Cables rise through the middle of a robot's turning base joint, which is full of grease. A fixed pipe must keep the two apart. Heights are in mm above the underside of the base's top wall.
- Press seat in that wall: 62 mm bore, 0 to 23. Fitted from below, where a 76 mm spot face leaves room for a stop.
- A hollow gear shaft with a 66 mm bore turns round the pipe from 31 to 107.
- A lip seal for a 60 mm shaft, 8 mm wide, runs on it from 117 to 125 at up to 35 rpm, and is pushed on from above.
- A plastic liner, 52 mm outside, goes in from the top.
- Three-shift use in a dusty shop.

The seal decides the material. Its lip needs a hard, ground track, so I choose C45, turned from tube. The track is hardened, then ground together with the press seat, which keeps the two concentric.

The 60 mm outside leaves 3 mm to the turning shaft, and the 52 mm bore for the liner leaves a 4 mm wall. The seat is 62.08 mm over 20 mm of length, so it holds by 0.08 mm of interference. A flange 72 mm across and 4 thick stops against the wall's underside and sets the height.

The top ends at 134, 9 mm above the seal, with a cone 4 mm long that brings the edge down to 56 mm, so the lip rides on without being cut. The finished pipe is blackened.

CAD program (CadQuery, mm):

```python
"""Cable pipe. z = 0 is the flange's lower face, 4 below the wall's spot-faced underside, so a height in the brief is z - 4."""

import cadquery as cq

LEAD_IN = 0.5
TIGHT = 0.08

# corners of (diameter, height), upward
outside = [
    (72 - 2 * LEAD_IN, 0),
    (72, LEAD_IN),
    (72, 4 - LEAD_IN),
    (72 - 2 * LEAD_IN, 4),
    (62 + TIGHT, 4),
    (62 + TIGHT, 24 - LEAD_IN),
    (62 + TIGHT - 2 * LEAD_IN, 24),
    (60, 24),
    (60, 138 - 4),  # a cone is as DIN 3760 asks
    (60 - 2 * 2, 138),
]
inside = [
    (52 + 2 * LEAD_IN, 0),
    (52, LEAD_IN),
    (52, 138 - LEAD_IN),
    (52 + 2 * LEAD_IN, 138),
]

result = (
    cq.Workplane("YZ")
    .polyline([(d / 2, z) for d, z in outside + inside[::-1]])
    .close()
    .revolve(360, (0, 0, 0), (0, 1, 0))
)
```
